Leads to the last motor of a robot's wrist must cross a joint that tilts 120° each way, and this guide leads them through the joint's hollow pivot and takes up their motion. Measured inward from the fork cheek's outer face, the fixed pivot has a 14 mm bore and reaches from 2.5 to 19 mm, with screw heads up to 0.85 on a 30 mm circle; the tilting body behind it has a slot 12 mm wide and 22 long, which starts at 19.2 and opens into the body's hollow at 22 to 23. A cover's inside lies 9 mm outside the cheek, the lead bundle is nearly 5 mm thick, the guide must turn with the tilting body without grease, and the yearly need is 600.

If the leads stay still inside the pivot, they cannot chafe there, and all the movement can be spread over a loose coil outside. So the guide turns with the tilting body. It is turned from acetal, which runs dry on the steel pivot and is smooth to wires.

A 13.6 mm sleeve lines the pivot with 0.4 mm of play and has a 9.6 mm bore that flares toward the outside. At its inner end a tongue with two flats 12.1 mm apart is pressed into the 12 mm slot, so no screw is needed where none could be reached.

Outside the cheek a 58 mm disc keeps the coil off the screw heads. The leads wind round a 23 mm drum, 6.5 mm high, which ends 0.5 mm under the cover. Drum and tongue are milled open on one side to let the leads in and out, and two 3 mm holes take the tie that anchors them.

The part in FreeCAD (millimetres):

```python
"""A5 cable guide. It lines the trunnion, and turns with the swing body, in whose slot the two flats of its tongue are pressed.
The A6 leads lie still in it, are tied on its reel, and wind round its drum like a clock spring."""

import math
import FreeCAD as App
import Part
from FreeCAD import Vector

UP = Vector(0, 0, 1)

END_PLAY = 0.2
B6803_WIDTH = 5
BUFFER_PRESS = 0.1
FORK_SIDE = 41
FORK_GAP = 29
TRUNNION_BORE = 14
SWING_HALF = FORK_GAP - 2
SUPPORT_SEAT_DEPTH = B6803_WIDTH + END_PLAY
GUIDE_FLOOR, GUIDE_SLOT = SUPPORT_SEAT_DEPTH - SWING_HALF, (12, 10, 6)  # width, centres, depth


def half_section(profile):
    """The face that a profile of (radius, height) encloses, to revolve about Z."""
    points = [Vector(r, 0, z) for r, z in profile]
    return Part.Face(Part.makePolygon(points + points[:1]))


def stepped(start, steps, lead):
    """The corners of steps (diameter, up to height), with a chamfer on every edge that stands out."""
    corners = []
    for k, (d, end) in enumerate(steps):
        r, low = d / 2, steps[k - 1][1] if k else start
        rises = [(d - steps[j][0]) / 2 if 0 <= j < len(steps) else math.inf for j in (k - 1, k + 1)]
        a, b = (min(lead, max(rise, 0) * 0.4, (end - low) / 3) for rise in rises)
        corners += [(r - a, low), (r, low + a)] if a else [(r, low)]
        corners += [(r, end - b), (r - b, end)] if b else [(r, end)]
    return corners


GUIDE_D, GUIDE_BORE, GUIDE_HUB, GUIDE_TONGUE, GUIDE_OPEN = TRUNNION_BORE - 0.4, 9.6, 16, 3, -3  # open behind this x at both ends
GUIDE_SHOULDER, REEL_D, REEL, DRUM_D, DRUM_TOP = FORK_SIDE + GUIDE_FLOOR, 58, (-2, -0.5), 23, -8.5
REEL_TIE, REEL_TIE_ANGLE = DRUM_D / 2 + 3, 125
CABLE_GUIDE = (stepped(DRUM_TOP, [(DRUM_D, REEL[0]), (REEL_D, REEL[1]), (GUIDE_HUB, 2), (GUIDE_D, GUIDE_SHOULDER + GUIDE_TONGUE)], lead=0.3)
               + [(GUIDE_BORE / 2, GUIDE_SHOULDER + GUIDE_TONGUE), (GUIDE_BORE / 2, 1), (GUIDE_HUB / 2, REEL[0]), (DRUM_D / 2 - 2, REEL[0]),
                  (DRUM_D / 2 - 2, DRUM_TOP)])
REEL_TIE_HOLES = [Part.makeCylinder(3 / 2, REEL[1] - REEL[0], Vector(REEL_TIE + s * 4, 0, REEL[0])).rotated(Vector(), UP, -REEL_TIE_ANGLE)
                  for s in (-1, 1)]

guide = half_section(CABLE_GUIDE).revolve(Vector(), UP, 360)
guide = guide.cut(REEL_TIE_HOLES)
for z0, z1 in ((DRUM_TOP, REEL[0]), (GUIDE_SHOULDER, GUIDE_SHOULDER + GUIDE_TONGUE)):
    guide = guide.cut(Part.makeBox(DRUM_D, DRUM_D, z1 - z0, Vector(GUIDE_OPEN - DRUM_D, -DRUM_D / 2, z0)))
for s in (-1, 1):
    y = s * (GUIDE_SLOT[0] + BUFFER_PRESS + 4) / 2
    guide = guide.cut(Part.makeBox(DRUM_D, 4, GUIDE_TONGUE, Vector(-DRUM_D / 2, y - 2, GUIDE_SHOULDER)))

result = guide.removeSplitter()
Part.show(result)
```
